A floor robot sweeps dirt out of corners with a small brush that turns on an upright axis; this hub carries its bristles, and users replace it at home. Heights are from the floor, radii from the axis. The drive ends in a 5 mm square that points down, from z 13.2 to its tip at z 8, with a hole up its middle for a 2.2 mm tapping screw. The bearing round it, 12 mm across, ends at z 13.3. Outside that, the chassis overhead is at z 12.8 up to a radius of 15 mm and at z 10 beyond 20. Bought nylon tufts, 66 mm long when folded and with a bound root of 2.6 mm, must sweep the floor out to 82 mm. It turns at 179 rpm with 0.04 N m, 0.12 at a stall. 60,000 a year, plus spares.

Tufts of 66 mm that reach 82 must start at a radius of 16. Three of them, 120 degrees apart, sit in arms that run out to 25 mm and support their roots.

The holes start at z 7.4 and slope down by 13 degrees. Left free, the tips would hang 7 mm below the floor, so they lie bent on it and keep sweeping as they wear. Sloping holes would need three slides in the mould; they are drilled to 2.5 mm afterwards, and the tufts are pressed in, each folded over a wire staple that bites into the hole's wall and holds it.

The hub is moulded in polypropylene, which bends without cracking when it meets a chair leg. It is 25 mm across, rounded below and cored out above. A boss of 9.4 mm takes the square with 0.2 mm of play. One screw from below, its head sunk, lets the user change the brush.

The arms have a rib along each lower edge. Their ends clear the floor by only 2.6 mm, which high door bars will find.

The part in build123d (millimetres):

```python
"""Side brush hub."""

import math
from collections import namedtuple
from build123d import *

Screw = namedtuple("Screw", "d head head_height pilot clear boss")
DRAFT, FINE = 1, 0.6  # degrees; the fine one on tall walls
SMALL = Screw(d=2.2, head=4.2, head_height=1.8, pilot=1.75, clear=2.5, boss=4.6)
BRUSH_HUB = 25
BRUSH_ARM = 25
Z_BRUSH, TUFT_D, TUFT_ROOT, TUFT_DROOP = (4, 9.2), 2.5, (16, 7.4), 13  # free, the tips would hang 7 below the floor
BRUSH_SQUARE = 5
Z_SQUARE = (8, 13.2)


def rect(x0, x1, y0, y1, corner=0):
    with BuildSketch() as sketch:
        with Locations(((x0 + x1) / 2, (y0 + y1) / 2)):
            Rectangle(abs(x1 - x0), abs(y1 - y0))
        if corner:
            fillet(sketch.vertices(), corner)
    return sketch.sketch


def square(side):
    return rect(-side / 2, side / 2, -side / 2, side / 2)


def discs(d, *centres):
    with BuildSketch() as sketch:
        with Locations(*(centres or [(0, 0)])):
            Circle(d / 2)
    return sketch.sketch


def polygon(*points):
    """An outline through points (x, y); (x, y, r) rounds that corner."""
    with BuildSketch() as sketch:
        with BuildLine():
            Polyline(*(p[:2] for p in points), close=True)
        make_face()
        for p in points:
            if len(p) > 2:
                fillet(sketch.vertices().sort_by_distance((*p[:2], 0))[0], p[2])
    return sketch.sketch


def drafted(sketch, z0, z1, angle=DRAFT):
    """A sketch raised from z0 to z1; it narrows on the way by the draft angle."""
    way = 1 if z1 > z0 else -1
    bodies = []
    for face in sketch.faces():
        with BuildPart() as body:
            extrude(Pos(0, 0, z0) * face, abs(z1 - z0), dir=(0, 0, way))
            if angle:
                draft([f for f in body.faces() if abs(f.normal_at().Z) < 0.5], Plane((0, 0, z0), z_dir=(0, 0, way)), angle)
        bodies.append(body.solid())
    return Part(bodies)


def along_y(sketch, y0, y1, angle=0):
    """A sketch in x and z, drawn along y."""
    return Plane.XZ.location * drafted(sketch, -y0, -y1, angle)


def spun(section, at=(0, 0), seam=90):
    """A section in radius and z, turned about an upright axis."""
    with BuildPart() as body:
        revolve(Plane.XZ.location * section, Axis.Z)
    return Pos(*at) * Rot(0, 0, seam) * body.part


def pad(sketch, z0, z1, angle=DRAFT):
    add(drafted(sketch, z0, z1, angle))


def pocket(sketch, z0, z1, angle=DRAFT):
    add(drafted(sketch, z0, z1, angle), mode=Mode.SUBTRACT)


def remove(*bodies):
    add([solid for body in bodies for solid in body.solids()], mode=Mode.SUBTRACT)


def holes(d, centres, z0, z1):
    pocket(discs(d, *centres), z0, z1, 0)


def tuft_hole(d, depth):
    """Along x from its floor, with the drill's point."""
    r = d / 2
    return Rot(0, 90, 0) * spun(polygon((0, -0.6 * r), (r, 0), (r, depth), (0, depth)))


def side_tuft_place(k):
    """The floor of a tuft's hole, with x along the tuft."""
    return Rot(0, 0, 120 * k) * Pos(TUFT_ROOT[0], 0, TUFT_ROOT[1]) * Rot(0, TUFT_DROOP, 0)


drilled = True

low, top = Z_BRUSH
with BuildPart() as hub:
    add(spun(polygon((0, low), (7, low, 12), (BRUSH_HUB / 2 - 0.1, low + 2.6), (BRUSH_HUB / 2, top), (0, top))))
    # The arms are level on top; their undersides slope down with the tufts, and have a rib along each edge.
    under = lambda r, depth: (r, TUFT_ROOT[1] - (r - TUFT_ROOT[0]) * math.tan(math.radians(TUFT_DROOP)) - depth)
    side = lambda depth: polygon(under(8, depth + 2), under(TUFT_ROOT[0], depth + 0.3), under(BRUSH_ARM + 1, depth), (BRUSH_ARM + 1, top), (8, top))
    arm = (along_y(side(2.7), -3, 3) - along_y(rect(0, 30, 0, top) - side(2.2), -1.4, 1.4)) & drafted(rect(8, BRUSH_ARM, -2.6, 2.6), top, 0, 2)
    add([Rot(0, 0, 120 * k) * arm for k in range(3)])
    pocket(discs(BRUSH_HUB - 4) - discs(9.4), top, low + 3.4, 20)
    pad(discs(9.4), top, 13)
    pocket(square(BRUSH_SQUARE + 0.2), Z_SQUARE[0], 14, -FINE)
    pocket(discs(SMALL.head + 0.8), low - 1, 6.4)
    holes(SMALL.clear, [(0, 0)], 0, 10)
    if drilled:
        remove(*(side_tuft_place(k) * tuft_hole(TUFT_D, 12) for k in range(3)))

result = hub.part
```
